The foot of a small robot is a metal plate with weight-saving windows of up to 21 x 28 and 12 x 45 mm, and carpet fluff would come up through them toward the ankle's moving parts. Design a cover for its top. Measured from the ankle's centre, the flat area runs from 25 mm inward to 35 outward, where side rails begin to curve up, and from a toe bumper 29.5 mm ahead to the heel's edge 65 behind. Two brackets, each 23 mm wide and centred, stand on it: one from 29 to 10 mm ahead, the other from 2.5 to 21.5 mm behind. The cover carries no load. Twenty a year, for left and right feet.

With no load to carry, the cover should weigh as little as possible and lie flat over the windows. Rubber sheet of 1 mm does that, cut to shape and bonded to the plate round each opening.

Its sides stop where the rails' bends begin, because a sheet pushed into the curve would lift. At the toe it ends 0.3 mm short of the bumper, and at the heel it runs to the edge.

The front bracket gets a notch 24 mm wide, open toward the toe, which ends 2 mm behind the bracket. The rear bracket gets a closed opening of 24 x 20 mm, half a millimetre larger all round. Both faces of the sheet are alike, so turning it over gives the other foot's mat.

CAD program (FreeCAD, mm):

```python
"""Foot mat."""

import math

import FreeCAD as App
import Part
from FreeCAD import Vector

PLATE = 2
BEARING_W = 5
ROLL_FLOAT = 0.4
FRONT_WEB_Y = 20.5
FRONT_BOSS = 1.1
BLOCK_FRONT = FRONT_WEB_Y + FRONT_BOSS + ROLL_FLOAT + BEARING_W
ANKLE_HORN_Y = 21.5
EYE_R = 11.5
FOOT_IN = 29
FOOT_OUT = 39
TOE = 44
HEEL = 65
BRACKET_BASE = 19
MAT_T = 1
BUMPER_DEPTH = 16
BUMPER_PROUD = 1.5


def outline(*corners):
    """A flat face through corners (x, y) or (x, y, radius)."""
    points = [Vector(c[0], c[1], 0) for c in corners]
    bends = []
    for i, (x, y, *radius) in enumerate(corners):
        p = points[i]
        if radius and radius[0]:
            r = radius[0]
            back = (points[i - 1] - p).normalize()
            ahead = (points[(i + 1) % len(points)] - p).normalize()
            half = back.getAngle(ahead) / 2
            reach = r / math.tan(half)
            middle = (back + ahead).normalize() * (r / math.sin(half) - r)
            bends.append((p + back * reach, p + middle, p + ahead * reach))
        else:
            bends.append((p, None, p))
    edges = []
    for i, (start, middle, end) in enumerate(bends):
        if middle is not None:
            edges.append(Part.Arc(start, middle, end).toShape())
        edges.append(Part.LineSegment(end, bends[(i + 1) % len(bends)][0]).toShape())
    return Part.Face(Part.Wire(edges))


def oblong(x0, x1, y0, y1, radius=0):
    return outline((x0, y0, radius), (x1, y0, radius), (x1, y1, radius), (x0, y1, radius))


front, w = BUMPER_DEPTH - BUMPER_PROUD - TOE + 0.3, EYE_R + 0.5
inner, outer, rear = 2 * PLATE - FOOT_IN, FOOT_OUT - 2 * PLATE, ANKLE_HORN_Y + 0.5
part = outline((inner, front), (-w, front), (-w, BRACKET_BASE - BLOCK_FRONT, 1), (w, BRACKET_BASE - BLOCK_FRONT, 1), (w, front), (outer, front), (outer, HEEL, 1), (inner, HEEL, 1)).extrude(Vector(0, 0, MAT_T))
part = part.cut(oblong(-w, w, rear - BRACKET_BASE - 1, rear, 0.6).extrude(Vector(0, 0, MAT_T)))

result = part
Part.show(result)
```
